- A folding carry handle for a 10.5 kg crawler, for a gloved hand.
- Its legs stand in two forked feet. Datum: the line of the two 3 mm hinge pins. The forks' middles are 114 mm apart, their slots 4.1 mm wide.
- In use the legs lean outward by 45 degrees. The slot's floor, 4.05 mm below the pins, must stop them there; inward they fold by 106 degrees.
- A lock sleeve on each leg, 15 mm long, sits from 6.5 mm below the pin and slides up 16 mm to unlock. Locked, it keeps the leg from folding: its bore is 8.2 mm from 3.7 to 5.5 mm above the pin, and at least 9.3 mm above that.
- Load: 350 N straight up at the grip.
- Outdoors, wet.
- Two per crawler, 200 a year.

The sleeve's bore asks for 8 mm rod. In 304 stainless it can be bent cold and needs no coating. One rod makes both legs and the grip, with bends of 10 mm radius that start 23 mm above the pins. The raised sleeve ends 24.5 mm up, where its wider mouth clears the start of the bend. The grip's centre line is 33 mm above the pins.

A hand that spreads 350 N over 90 mm bends the grip with 350 x (114/4 - 90/8) = 6.0 N m even if the legs do not help. That is 120 MPa in an 8 mm rod.

Each end is milled to a tongue 4 mm thick. Its outer corner stays square and meets the slot's floor, which is the stop; the inner corner is rounded so that the handle can fold. The pin holes are reamed to 3.03 mm.

CAD program (FreeCAD, mm):

```python
"""Handle. The origin lies on the line of the hinge pins, midway between the legs. z runs up the legs, which in use lean 45 degrees toward +x, the outer side."""

import math

import FreeCAD as App
import Part
from FreeCAD import Vector

HANDLE_D = 8
HANDLE_SPAN = 114
HANDLE_RISE = 33
HANDLE_BEND = 10
TONGUE_W = 4
TONGUE_L = 6.5
UP = Vector(0, 0, 1)
AHEAD = Vector(0, 1, 0)


def block(x0, x1, y0, y1, z0, z1):
    corner = Vector(min(x0, x1), min(y0, y1), min(z0, z1))
    return Part.makeBox(abs(x1 - x0), abs(y1 - y0), abs(z1 - z0), corner)


def handle_blank():
    half, tail = HANDLE_SPAN / 2, -HANDLE_D / 2
    inner, low = half - HANDLE_BEND, HANDLE_RISE - HANDLE_BEND
    k = HANDLE_BEND * math.sqrt(0.5)
    path = Part.Wire([
        Part.LineSegment(Vector(0, -half, tail), Vector(0, -half, low)).toShape(),
        Part.Arc(Vector(0, -half, low), Vector(0, -inner - k, low + k), Vector(0, -inner, HANDLE_RISE)).toShape(),
        Part.LineSegment(Vector(0, -inner, HANDLE_RISE), Vector(0, inner, HANDLE_RISE)).toShape(),
        Part.Arc(Vector(0, inner, HANDLE_RISE), Vector(0, inner + k, low + k), Vector(0, half, low)).toShape(),
        Part.LineSegment(Vector(0, half, low), Vector(0, half, tail)).toShape(),
    ])
    profile = Part.Wire(Part.Circle(Vector(0, -half, tail), UP, HANDLE_D / 2).toShape())
    return path.makePipeShell([profile], True, False)


def corner_waste(y0, y1):
    """What lies outside the round of a tongue's lower inner corner, from y0 to y1."""
    k = r * math.sqrt(0.5)
    outline = Part.makePolygon([
        Vector(-r, y0, 0),
        Vector(-r - 1, y0, 0),
        Vector(-r - 1, y0, -r - 1),
        Vector(0, y0, -r - 1),
        Vector(0, y0, -r),
    ])
    arc = Part.Arc(Vector(0, y0, -r), Vector(-k, y0, -k), Vector(-r, y0, 0)).toShape()
    return Part.Face(Part.Wire(outline.Edges + [arc])).extrude(AHEAD * (y1 - y0))


r = HANDLE_D / 2
handle = handle_blank()
for y in (-HANDLE_SPAN / 2, HANDLE_SPAN / 2):  # a tongue at each end; its square corner is the stop
    for side in (-1, 1):
        handle = handle.cut(block(-r, r, y + side * TONGUE_W / 2, y + side * HANDLE_D, -r, TONGUE_L))
    handle = handle.cut(corner_waste(y - r, y + r))
    handle = handle.cut(Part.makeCylinder(3.03 / 2, HANDLE_D, Vector(0, y - r, 0), AHEAD))

result = handle.removeSplitter()
Part.show(result)
```
